This part lies on the inner face of a stage's idle end plate. It shields the bearing there and gives two bumpers a firm foot.

- Datum: screw axis, positions (across, up)
- Bearing: 17 mm outside, sliding in the plate; it may come up to this part but not past it
- Screw: 10 mm across, turning
- Plate threads: M2.5 at (±12, 5.2), shared with the bumpers
- Bumpers: 10 mm across, 5 high; their faces must stand 7.28 from the plate
- Below: a trough 30 wide, floor at -14, up to -3.5, but to -2.7 on one side, where a shoulder fills the 3 mm between trough and rail
- Beside: rails from 18 outward, tops at 1.3
- Above: tools pass at 11.5
- 890 N held over both bumpers, 1.8 kN or more in a blow
- Dry, lightly dusty
- 500 a year

Bumper height sets the thickness: 7.28 - 5 = 2.28 mm. Stainless sheet is stocked at 2 and 2.5 mm, so this flat piece with three holes is laser-cut from 2.5 mm sheet and then ground to 2.28 mm. Stainless 304 needs no paint. The load merely squeezes it against the plate, at 13 MPa or somewhat more under the bumpers in a blow, so strength decides nothing.

The hole is 14.5 mm: 2.25 mm clear of the screw all round, yet smaller than the 17 mm bearing, which it stops.

The outline follows the space. In the trough it is 29 wide and ends at -13.5, 0.5 mm from walls and floor. Above the trough it widens to 35, so that the bumpers rest on metal almost to their edge, and stays 0.5 mm inside the rails. The top is at 10. Corners are rounded to 2 mm. The two bumper screws hold it, through 2.9 mm holes.

The model, in CadQuery:

```python
"""Bearing cover. It shields the floating bearing and carries the bumpers; its top face lies on the idle plate."""

import cadquery as cq

CLEAR = {2: 2.4, 2.5: 2.9, 3: 3.4}
INNER_T = 2.28  # from the end plate to a bumper's foot
INNER_W = 29
INNER_BOTTOM = -13.5
INNER_R = 2
COVER_W = 35
COVER_TOP = 10
COVER_WAIST = 2
COVER_HOLE_D = 14.5
IDLE_BUMPERS = [(s * 12, 5.2) for s in (-1, 1)]


def cover_outline():
    taper = (COVER_W - INNER_W) / 2
    half = [(INNER_W / 2, INNER_BOTTOM), (INNER_W / 2, COVER_WAIST - taper), (COVER_W / 2, COVER_WAIST), (COVER_W / 2, COVER_TOP)]
    return half + [(-u, v) for u, v in reversed(half)]


cover = (
    cq.Workplane("XY")
    .polyline(cover_outline())
    .close()
    .extrude(-INNER_T)
    .edges("|Z")
    .fillet(INNER_R)
    .pushPoints([(0, 0)])
    .hole(COVER_HOLE_D)
    .pushPoints(IDLE_BUMPERS)
    .hole(CLEAR[2.5])
)

result = cover
```
